At a robot's elbow, one swinging piece passes the levelling force from a rod beside the lower arm to a rod above the upper arm. It turns on a 65 mm shaft in two 65 × 100 × 23 mm taper roller bearings, whose outer rings back onto shoulders 204 and 292 mm from the robot's middle plane. The arm's ear ends at 164 mm. From the shaft's axis, the rear pin lies 450 mm away, rising 22° backward; its seat opens outward at 300 mm. The front pin lies 450 mm away, rising 40° forward; its seat opens inward at 175 mm. Both pins are 45 mm, pressed in 70 mm and 45 mm deep, with a locking groove halfway. Loads reverse, up to 11 kN at the rear and 14 kN in front. It works in dust and wash-down; 800 a year.

The two pins lie in different planes, so the piece must step sideways between them as well as join three points. A casting does that in one go, and 800 a year pays for a pattern. I choose ductile iron for the reversing load.

It parts at 218 mm from the middle plane, with 1.5° draft each way on the outside, at least 1.1° in the pockets and recesses, and a core through the hub. The outer face slants from the deep rear boss to the shallow front one. Behind it a pocket leaves a 14 mm web, and each arm is a sunken 14 mm web between ribs, so the metal stays at the edges where bending needs it.

The hub runs from 168 to 345 mm, 4 mm clear of the arm's ear. Its bearing shoulders stand 88 mm apart, to resist the tipping that the offset rods cause. Hub and pin seats are bored from both sides, and an M10 set screw in each boss reaches the pin's groove.

CAD program (build123d, mm):

```python
"""Link."""

import math
from collections import namedtuple
from functools import cache
from build123d import *

LINK_ARM, LINK_REAR_RISE, LINK_FRONT_RISE = 450, 22, 40
LOWER_ROD_Y = 378
UPPER_ROD_Y = 147
STOCK = 3  # machining stock on castings
DRAFT = math.tan(math.radians(1.5))
LEAD_IN, PAD_CORNER = 0.8, 9.5
BEARING_FIT = 0.03  # m6 on shafts, N7 in housings
SET_SCREW, LOCK_GROOVE = (10, 20), (11, 2.5)  # a set screw, and the width and depth of the groove that it locks a pin by
PITCH = {3: 0.5, 4: 0.7, 5: 0.8, 6: 1, 8: 1.25, 10: 1.5, 12: 1.75, 14: 2, 16: 2, 20: 2.5}
ELBOW_OUT = 164
LINK_HUB_R, LINK_HUB_IN, LINK_HUB_OUT, LINK_PARTING, LINK_FRONT_OUT = 63, ELBOW_OUT + 4, 345, 218, 234
PIN_SHANK = 45
HALF_STACK = 22
SHORT_COLLAR, LONG_COLLAR = 6, 56
SHORT_SHANK, LONG_SHANK = 45, 70


def polar(r, degrees):
    return r * math.cos(math.radians(degrees)), r * math.sin(math.radians(degrees))


LINK_REAR, LINK_FRONT = polar(LINK_ARM, 180 - LINK_REAR_RISE), polar(LINK_ARM, LINK_FRONT_RISE)
LONG_PIN_Y = LOWER_ROD_Y - HALF_STACK - LONG_COLLAR
LINK_FRONT_Y = UPPER_ROD_Y + HALF_STACK + SHORT_COLLAR
CUT = Mode.SUBTRACT


def facing(side, y, x=0, z=0):
    """A place whose z axis looks along +y or -y, with its y axis up."""
    return Plane((x, y, z), x_dir=(-side, 0, 0), z_dir=(0, side, 0)).location


def looking(at, way):
    return Plane(at, z_dir=way).location


def corners(*points):
    """The corner circles of an anticlockwise polygon (u, v, radius); a hollow corner gets a negative radius."""
    circles = []
    for before, (u, v, r), after in zip(points[-1:] + points, points, points[1:] + points):
        a, b = Vector(before[0] - u, before[1] - v).normalized(), Vector(after[0] - u, after[1] - v).normalized()
        centre = Vector(u, v) + (a + b).normalized() * (r / math.sin(math.radians(a.get_angle(b)) / 2))
        circles.append((centre.X, centre.Y, math.copysign(r, b.cross(a).Z)))
    return circles


def oblong(u0, u1, v0, v1, r):
    return corners((u0, v0, r), (u1, v0, r), (u1, v1, r), (u0, v1, r))


def outline(circles, inset=0):
    """The line that a belt takes anticlockwise round circles (u, v, radius)."""
    normals = [math.degrees(math.atan2(b[1] - a[1], b[0] - a[0]) - math.acos((a[2] - b[2]) / math.dist(a[:2], b[:2])))
               for a, b in zip(circles, circles[1:] + circles)]

    def point(k, angle):
        u, v, r = circles[k % len(circles)]
        return Vector(u, v) + Vector(*polar(r - inset, angle))

    edges = []
    for k, leaves in enumerate(normals):
        comes = normals[k - 1]
        turn = (leaves - comes) % 360 if circles[k][2] > 0 else -((comes - leaves) % 360)
        edges.append(Edge.make_three_point_arc(point(k, comes), point(k, comes + turn / 2), point(k, leaves)))
        edges.append(Edge.make_line(point(k, leaves), point(k + 1, leaves)))
    return Wire(edges)


def slab(circles, levels, along="y", edge=0):
    """An outline drawn through levels (place, inset), so with draft and bevels; edge rounds the last level."""
    planes = [{"x": Plane.YZ.offset(w), "y": Plane.XZ.offset(-w), "z": Plane.XY.offset(w)}[along] for w, _ in levels]
    solid = Solid.make_loft([plane * outline(circles, inset) for plane, (_, inset) in zip(planes, levels)], ruled=True)
    rim = [e for e in solid.edges() if abs(planes[-1].to_local_coords(e.center()).Z) < 1e-3]
    return solid.fillet(edge, rim) if edge else solid


def drafted(circles, start, end, along="y", edge=0):
    return slab(circles, [(start, 0), (end, abs(end - start) * DRAFT)], along, edge)


def prism(circles, start, end, along="y"):
    return slab(circles, [(start, 0), (end, 0)], along)


def boss(place, d, depth, proud=0, edge=0):
    """A drafted round boss, d across at its face, that reaches depth back from a place."""
    solid = Solid.make_cone(d / 2 + (depth + proud) * DRAFT, d / 2, depth + proud, Plane.XY.offset(-depth))
    return place * (solid.fillet(edge, [solid.edges().sort_by(Axis.Z)[-1]]) if edge else solid)


def rod(place, d, start, end):
    return place * Solid.make_cylinder(d / 2, end - start, Plane.XY.offset(start))


def section(*points):
    """Half the section (diameter, z) of a round piece."""
    return Face(Wire.make_polygon([(d / 2, 0, z) for d, z in points]))


Feature = namedtuple("Feature", "kind name places d depth inner pitch", defaults=(STOCK + 1, 0, None))


def tap_depth(feature):
    """The drill goes three pitches deeper than the thread."""
    return feature.depth + 3 * (feature.pitch or PITCH[feature.d])


def cutter(feature):
    kind, _, _, d, depth, inner, pitch = feature
    if kind == "pad":
        return prism(oblong(-d[0] / 2, d[0] / 2, -d[1] / 2, d[1] / 2, PAD_CORNER), 0, depth, "z")
    if kind == "recess":
        return prism(opening(d), -depth, 0, "z")
    if kind == "face":
        points = [(0, 0), (d, 0), (d, depth), (0, depth)]
    elif kind == "seat":
        points = [(0, -depth), (d, -depth), (d, -LEAD_IN), (d + 2 * LEAD_IN, 0), (0, 0)]
    elif kind == "spigot":
        points = [(d, 0), (inner, 0), (inner, depth), (d - 2 * LEAD_IN, depth), (d, depth - LEAD_IN)]
    elif kind == "tap":
        core = round(d - (pitch or PITCH[d]), 1)
        points = [(0, -tap_depth(feature)), (core, -tap_depth(feature)), (core, -depth), (d, -depth), (d, 2), (0, 2)]
    else:
        points = [(0, -depth), (d, -depth), (d, 0), (0, 0)]
    return Solid.revolve(section(*points), 360, Axis.Z)


def machine(features):
    """Cuts faces, seats and holes into the part that is being built."""
    for kinds in (("face", "pad", "spigot", "groove"), ("seat", "bore", "recess"), ("fit", "hole", "ream", "tap")):
        if cutters := [place * cutter(f) for f in features if f.kind in kinds for place in f.places]:
            add(cutters, mode=CUT)


def opening(window):
    length, width, corner = window
    return oblong(-length / 2, length / 2, -width / 2, width / 2, corner)


Lock = namedtuple("Lock", "place depth")


def pin_lock(seat, behind, angle, r, d=PIN_SHANK):
    """A lock behind the face of a seat, in a boss of radius r."""
    return Lock(seat * Pos(0, 0, -behind) * Rot(0, 0, angle) * looking((r, 0, 0), (1, 0, 0)), r - d / 2 + LOCK_GROOVE[1])


def lock_taps(*locks):
    return [Feature("tap", "set screw", [lock.place], SET_SCREW[0], lock.depth + 3) for lock in locks]


LINK_REAR_BOSS, LINK_FRONT_BOSS = facing(1, LONG_PIN_Y, *LINK_REAR), facing(-1, LINK_FRONT_Y, *LINK_FRONT)
LINK_HUB = [facing(-1, LINK_HUB_IN), facing(1, LINK_HUB_OUT)]
LINK_LOCKS = [pin_lock(LINK_REAR_BOSS, LONG_SHANK / 2, 0, 47), pin_lock(LINK_FRONT_BOSS, SHORT_SHANK / 2, LINK_FRONT_RISE, 49.5)]
LINK_OUTLINE = [(0, 18, 42), (LINK_FRONT[0], LINK_FRONT[1] - 6, 26), (-185, 196, 50), (*LINK_REAR, 28)]
LINK_FACE = [(420, 226), (150, 244), (110, 262), (-180, 304), (-215, 292), (-480, 292)]  # the outer face from above: x, y
LINK_POCKET = corners((-170, 84, 14), (-50, 66, 14), (70, 70, 14), (104, 110, 14), (84, 246, 14), (-190, 206, 14))
LINK_PANELS = [corners((-345, 150, 10), (-192, 92, 12), (-210, 203, 12), (-345, 183, 10)), corners((128, 110, 12), (290, 262, 8), (285, 276, 5), (104, 250, 12))]
LINK_WEB, LINK_RECESS = 14, 12


def link_front(drop=0):
    """All that lies outside the link's outer face."""
    plan = Face(Wire.make_polygon([(x, y - drop, -120) for x, y in LINK_FACE] + [(-480, 400, -120), (420, 400, -120)]))
    return Pos(24, 0, 0) * Rot(0, -9, 0) * Solid.extrude(plan, (0, 0, 520))


@cache
def link_casting():
    with BuildPart() as link:
        add([drafted(LINK_OUTLINE, LINK_PARTING, 320), drafted(LINK_OUTLINE, LINK_PARTING, LINK_FRONT_Y + 8, edge=6)])
        add(link_front(), mode=CUT)
        add(slab(LINK_POCKET, [(170, 0), (320, 3)]).cut(link_front(LINK_WEB)), mode=CUT)
        for panel in LINK_PANELS:  # each arm is a sunken web between ribs
            add([slab(panel, [(170, 0), (320, 3)]).cut(link_front(LINK_RECESS + LINK_WEB)), slab(panel, [(200, 4), (320, 0)]) & link_front(LINK_RECESS)], mode=CUT)
        inner, outer, hub = LINK_PARTING - LINK_HUB_IN, LINK_HUB_OUT - LINK_PARTING, 2 * LINK_HUB_R - 6  # the hub's two drafts meet at the parting
        add([boss(LINK_HUB[1], hub, outer, STOCK, 3), boss(LINK_HUB[0], hub + 2 * (outer - inner) * DRAFT, inner, STOCK, 3)])
        add([boss(LINK_REAR_BOSS, 92, LONG_PIN_Y - LINK_PARTING, STOCK, 5), boss(facing(-1, 205, *LINK_REAR), 95.6, LINK_PARTING - 205, edge=6)])
        add([boss(LINK_FRONT_BOSS, 98, LINK_PARTING - LINK_FRONT_Y, STOCK, 5), boss(facing(1, LINK_FRONT_OUT, *LINK_FRONT), 99.5, LINK_FRONT_OUT - LINK_PARTING, edge=8)])
        add(Pos(-25, 0, 186) * Rot(0, -9, 0) * slab(oblong(-44, 44, -20, 20, 12), [(330, -1), (230, 2)]), mode=CUT)  # lifting slot
    return link.part


def link_cores():
    return [rod(facing(1, 0), 90, LINK_HUB_IN - 40, LINK_HUB_OUT + 40)]


LINK_FEATURES = [
    Feature("face", "hub ends", LINK_HUB, 2 * LINK_HUB_R + 2, inner=88),
    Feature("seat", "inner bearing", LINK_HUB[:1], 100 - BEARING_FIT, 36, 88),
    Feature("seat", "outer bearing", LINK_HUB[1:], 100 - BEARING_FIT, 53, 88),
    Feature("face", "pin bosses", [LINK_REAR_BOSS, LINK_FRONT_BOSS], 102),
    Feature("seat", "rear pin seat", [LINK_REAR_BOSS], PIN_SHANK, LONG_SHANK + 3),
    Feature("seat", "front pin seat", [LINK_FRONT_BOSS], PIN_SHANK, 60),
]
LINK_JIG = lock_taps(*LINK_LOCKS)

with BuildPart() as link:
    add(link_casting())
    add(link_cores(), mode=CUT)
    machine(LINK_FEATURES + LINK_JIG)

result = link.part
```
